When a floor scrubber squeezes along a wall, its soft safety edge must not be crushed flat. Four rollers take over first; design the roller, 1200 a year. Each stands on an 18 mm post and turns on a stainless shoulder screw, 10 mm across and 30 mm long, with a 1.5 mm thrust washer under its head.

Datum is the post's axis and top. The safety edge's front lies 40 mm out from the axis and its top is 5 mm below the datum. The roller must meet the wall once the edge is squeezed by 10 mm. A steel band, 16 to 21 mm out, ends 1 mm below the datum. Toward the machine there are 36 mm of room. Reckon with 600 N against the rim at walking pace or less, in spray and grit, with no greasing. The load is short: the edge trips at 3 to 5 mm of squeeze and stops the machine, within 0.7 m from its top speed of 1.1 m/s.

Contact after 10 mm of squeeze fixes the rim at 40 - 10 = 30 mm radius. The rim also has to pass over the steel band, whose top is only 1 mm under the post's. So the roller stands on a hub 22 mm across and 10 mm high, which lifts the wide part clear. The rim above it is 18 mm high, with 5 mm rounded corners so that it doesn't mark walls.

Acetal runs on the stainless screw without a bush or grease, and hardly swells in water. Over the full 28 mm of bore, 600 N gives a mean pressure of 600 / (10 × 28) = 2.1 MPa. The rim's middle lies 5 mm above the bore's, so the bore's upper end bears about 4.4 MPa, which is still little for acetal. At 1.1 m/s the bore slides at 1.1 × 5 / 30 = 0.18 m/s, and 2.1 × 0.18 = 0.38 MPa m/s is some four times what dry acetal stands in steady running. Here it slides only 0.7 × 5 / 30 = 0.12 m before the machine stands, too short a way to overheat it. For long runs along a wall under this load the roller isn't fit. The bore is 10.2 mm, and roller and washer leave 0.5 mm of end play under the screw's head.

It is turned from bar: every surface is round, and 1200 a year don't call for a mould.

CAD program (FreeCAD, mm):

```python
"""Guide roller."""

import FreeCAD as App
import Part
from FreeCAD import Vector

GUIDE_D = 60
ROLLER_HUB = 10
ROLLER_H = 28

d = GUIDE_D

roller = Part.makeCylinder(d / 2, ROLLER_H - ROLLER_HUB, Vector(0, 0, ROLLER_HUB))
rims = [e for e in roller.Edges if isinstance(e.Curve, Part.Circle)]
roller = roller.makeFillet(5, rims)

hub = Part.makeCylinder(11, ROLLER_HUB)
bore = Part.makeCylinder(5.1, ROLLER_H)

result = roller.fuse(hub).cut(bore).removeSplitter()
Part.show(result)
```
